- Holds the gear train of a robot's side brush and carries the brush's shaft. 200,000 a year.
- Datum: brush axis, and the top of the chassis floor (z = 0). The floor is 2 mm thick.
- Axes stand in a line at 0 (brush), 14, 28 and 42 mm (motor pinion). Wheels have a tip radius of 11.35 mm.
- Lowest gear faces: z 2.2 at axes 0 and 14, z 5.6 at axis 28.
- The brush gear's nylon hub, 8 mm across, passes down through the floor and turns at 150 rpm.
- A felt washer, 15 mm across and 2 mm thick, lies round the hub in the 2.2 mm gap between the chassis floor and the brush.
- Steel pins of 2 x 14 mm stand at 14 and 28, with their tops at z 13.1 in a separate lid. The lid closes the case at z 12.6.
- Chassis holes: 12 mm at the brush axis, 5 mm at 14 and 28.
- Chassis posts for 2.9 mm screws, tops at z 10.6: (8.5, ±16.9) and (59, 0).
- Peak brush torque 0.05 N m. Grit and hair come from below.

The case has to be both housing and bearing. Acetal runs well against the nylon hub, so the hub turns directly in the moulding, in a bore of about 8.15 mm and 4.1 mm long. At 150 rpm the surface moves only 63 mm/s, so no separate bush is needed. The bore is open at the bottom. The felt washer keeps coarse grit out of it, but lies loose in its gap. That leaves 0.2 mm open, and a hair is only about 0.07 mm thick, so hair and fine dust can still reach the bearing. The washer must change to soft felt 3 mm thick, which the brush squeezes to about 2.2 mm as it is screwed on.

The case is an open tray, injection moulded, with walls of 1.7 mm and a floor of 1.8 mm. The cavity's radius is about 11.9 mm at the bottom, which leaves 0.5 mm round the wheels.

Low bosses end 0.1 mm under each gear and set its height. The pin holes are 1.97 mm, a light press. They continue into two pips under the floor, which drop into the chassis holes. This gives the pins seats of 3 and 6.4 mm, and the blind ends keep grease in. A round spigot of 11.7 mm locates the case in the chassis at the brush axis.

Three ears, 2 mm thick, rest on the posts. Their screws clamp lid and case together.

The model, in CadQuery:

```python
"""Side gear case."""

from math import atan2, degrees, hypot, radians, tan
import cadquery as cq

CASE_WALL = 1.8
DRAFT = 0.6
LEAN = tan(radians(DRAFT))
BOSS = 6
CLEAR = 3.2
PIN_PRESS = 0.03
RUN = 0.15
UNDERSIDE = 11
FLOOR = 13
FINE = 0.5
PINION = 12
SIDE_TEETH = 44
GEAR_PIN = 2
CASE_DEPTH = 12.6
PIP = 4.6
SIDE_PIN_Z = (-0.9, 13.1)
SIDE_STEP = FINE * (PINION + SIDE_TEETH) / 2
SIDE_R, SIDE_EARS, SIDE_EAR_Z = 13.7, [(8.5, 16.9), (8.5, -16.9), (59, 0)], 10.6
SIDE_LEVELS = (2.2, 5.6, 9)

SIDE_AXES = [(k * SIDE_STEP, 0) for k in range(4)]


def level(z):
    return cq.Workplane("XY", origin=(0, 0, z))


def side_prism(start, end, inset=0):
    """The case's outline, extruded from start to end; it narrows toward the end by the draft."""
    length, radius = SIDE_AXES[-1][0], SIDE_R - inset
    return level(start).center(length / 2, 0).slot2D(length + 2 * radius, 2 * radius).extrude(end - start, taper=DRAFT)


def side_ear(x, y):
    x1, y1 = min(x, SIDE_AXES[-1][0] + 9), y / 2
    d = BOSS + 0.6
    return (
        level(SIDE_EAR_Z)
        .center((x + x1) / 2, (y + y1) / 2)
        .slot2D(hypot(x1 - x, y1 - y) + d, d, degrees(atan2(y1 - y, x1 - x)))
        .extrude(CASE_DEPTH - SIDE_EAR_Z)
    )


case = side_prism(CASE_DEPTH, 0)
for ear in SIDE_EARS:
    case = case.union(side_ear(*ear))
case = (
    case
    .union(level(0).circle(11.7 / 2).extrude(UNDERSIDE - FLOOR))
    .union(level(0).pushPoints(SIDE_AXES[1:3]).circle(PIP / 2).extrude(UNDERSIDE - FLOOR))
    .cut(side_prism(CASE_DEPTH, CASE_WALL, CASE_WALL - 0.1))
)

low, high = SIDE_LEVELS[0] - 0.1, SIDE_LEVELS[1] - 0.1
case = (
    case
    .union(level(CASE_WALL).pushPoints(SIDE_AXES[1:2]).circle(4.2 / 2).extrude(low - CASE_WALL))
    .union(level(CASE_WALL).center(*SIDE_AXES[2]).circle(4.6 / 2).extrude(high - CASE_WALL, taper=DRAFT))
    .union(level(CASE_WALL).circle(11 / 2).extrude(low - CASE_WALL))
)

# The deep cored hole has its diameter half way, and narrows toward the end.
bottom, lead = UNDERSIDE - FLOOR, 0.3
radius, taper = (8 + RUN) / 2, (low - bottom) * LEAN / 2
bore = (
    cq.Workplane("XZ")
    .polyline([
        (0, low),
        (radius + taper + lead, low),
        (radius + taper, low - lead),
        (radius - taper, bottom),
        (0, bottom),
    ])
    .close()
    .revolve(360, (0, 0), (0, 1))
)
pins = (
    level(SIDE_PIN_Z[0])
    .pushPoints(SIDE_AXES[1:3])
    .circle((GEAR_PIN - PIN_PRESS) / 2)
    .extrude(CASE_DEPTH - SIDE_PIN_Z[0])
)
screws = level(SIDE_EAR_Z).pushPoints(SIDE_EARS).circle(CLEAR / 2).extrude(CASE_DEPTH - SIDE_EAR_Z)

result = case.cut(bore).cut(pins).cut(screws)
```
